The face of a robot arm to which customers bolt their grippers.

- Datum: the front of the last reducer's output, on its axis.
- Reducer output: Ø68, sixteen M3 threads on Ø62, 6.5 mm deep.
- Tool side: ISO 9409-1-40-4-M6, its face 17 mm ahead of the datum. Four M6 on Ø40, a Ø6 dowel, a Ø50 spigot and a Ø25 recess.
- Round the output stands a fixed nose with a Ø79 bore. It ends 7 mm behind the datum, and a shaft seal inside it ends 18 mm behind.
- A Ø4 gauge pin, pushed in radially 12 mm behind the datum, must lock it at zero.
- Load: 10 kg, up to 50 mm ahead and off the axis; 44 N m at peak.
- Grippers are changed often. Dust, oil mist.
- 400 a year.

Frequent gripper changes wear threads and dowel hole, so I use quenched and tempered 42CrMo4 and not aluminium, and accept the weight. Blackening protects it without building up on the fits.

The standard fixes the tool side. The Ø50 spigot stands 6 mm above an 11 mm thick ring, which gives the M6 threads 10 mm of depth. The 8 mm deep recess still leaves 9 mm of steel in the middle.

A Ø68.04 socket centres the flange on the output. Sixteen M3 screws share the torque: 44 / 0.031 / 16 is about 90 N each, and friction carries it. Their heads sink 3.5 mm, outside the spigot, so the tool can lie flat.

A skirt, Ø77 outside, runs back 16.5 mm into the nose. It hides the seal behind a narrow gap and stops 1.5 mm short of it. The gauge pin's hole is reamed through the skirt. Nearly everything is round, so the part is turned, then drilled and tapped.

The model, in CadQuery:

```python
"""Tool flange."""

import math
import cadquery as cq

WRIST = 135
LEAD = 0.5  # lead-in chamfer of seats and shaft ends
PLAY = 0.04
J6_ZERO_PIN, J6_ZERO_AT = 4, 106  # the gauge pin's diameter and place; all places along the axis count from the wrist's centre, 118 behind the datum
J6_SKIRT = 101.5
J6_FACE = 118
TOOL_RING_D, TOOL_RING_FRONT = 77, 129
TOOL_PCD, TOOL_SPIGOT, TOOL_RECESS = 40, 50, 25  # ISO 9409-1-40-4-M6
PITCH = {6: 1}
CLEARANCE = {3: 3.4}
J6_OUTPUT = 68
J6_OUTPUT_BOLTS = (16, 62, 3)

TOOL_T, TOOL_H, TOOL_SKIRT = TOOL_RING_FRONT - J6_FACE, WRIST - J6_FACE, J6_SKIRT - J6_FACE

seat, bore = J6_OUTPUT / 2 + PLAY / 2, J6_OUTPUT / 2 + 0.25
rim, spigot, recess = TOOL_RING_D / 2, TOOL_SPIGOT / 2, TOOL_RECESS / 2
TOOL_PROFILE = [
    (0, 0), (seat, 0), (seat, -6), (bore, -7),
    (bore, TOOL_SKIRT + LEAD), (bore + LEAD, TOOL_SKIRT),
    (rim - LEAD, TOOL_SKIRT), (rim, TOOL_SKIRT + LEAD),
    (rim, TOOL_T - 1.5), (rim - 1.5, TOOL_T),
    (spigot, TOOL_T), (spigot, TOOL_H - LEAD), (spigot - LEAD, TOOL_H),
    (recess + LEAD, TOOL_H), (recess, TOOL_H - LEAD),
    (recess, TOOL_H - 8), (0, TOOL_H - 8),
]
piece = cq.Workplane("XZ").polyline(TOOL_PROFILE).close().revolve(360, (0, 0, 0), (0, 1, 0))

# J6 output screws
count, pcd, thread = J6_OUTPUT_BOLTS
piece = (
    piece.copyWorkplane(cq.Workplane("XY", origin=(0, 0, TOOL_T)))
    .polarArray(pcd / 2, 180 / count, 360, count)
    .cboreHole(CLEARANCE[thread], 6, 3.5)
)

# tool screws
r, core = 6 / 2, (6 - PITCH[6]) / 2
depth = 10
drilled = depth + 2.5 * PITCH[6]
tip = core / math.tan(math.radians(140 / 2))
tapped = (
    cq.Workplane("XZ")
    .polyline([(0, 0), (r, 0), (r, -depth), (core, -depth), (core, -drilled), (0, -drilled - tip)])
    .close()
    .revolve(360, (0, 0, 0), (0, 1, 0))
    .val()
)
piece = (
    piece.copyWorkplane(cq.Workplane("XY", origin=(0, 0, TOOL_H)))
    .polarArray(TOOL_PCD / 2, 45, 360, 4)
    .cutEach(lambda loc: tapped.moved(loc), True)
)

# tool dowel
piece = (
    piece.copyWorkplane(cq.Workplane("XY", origin=(0, 0, TOOL_H)))
    .pushPoints([(0, -TOOL_PCD / 2)])
    .hole(6, 8)
)

# J6 zero pin
zero_pin = (
    cq.Workplane("YZ", origin=(TOOL_RING_D / 2, 0, J6_ZERO_AT - J6_FACE))
    .circle(J6_ZERO_PIN / 2)
    .extrude(-5)
)

result = piece.cut(zero_pin)
```
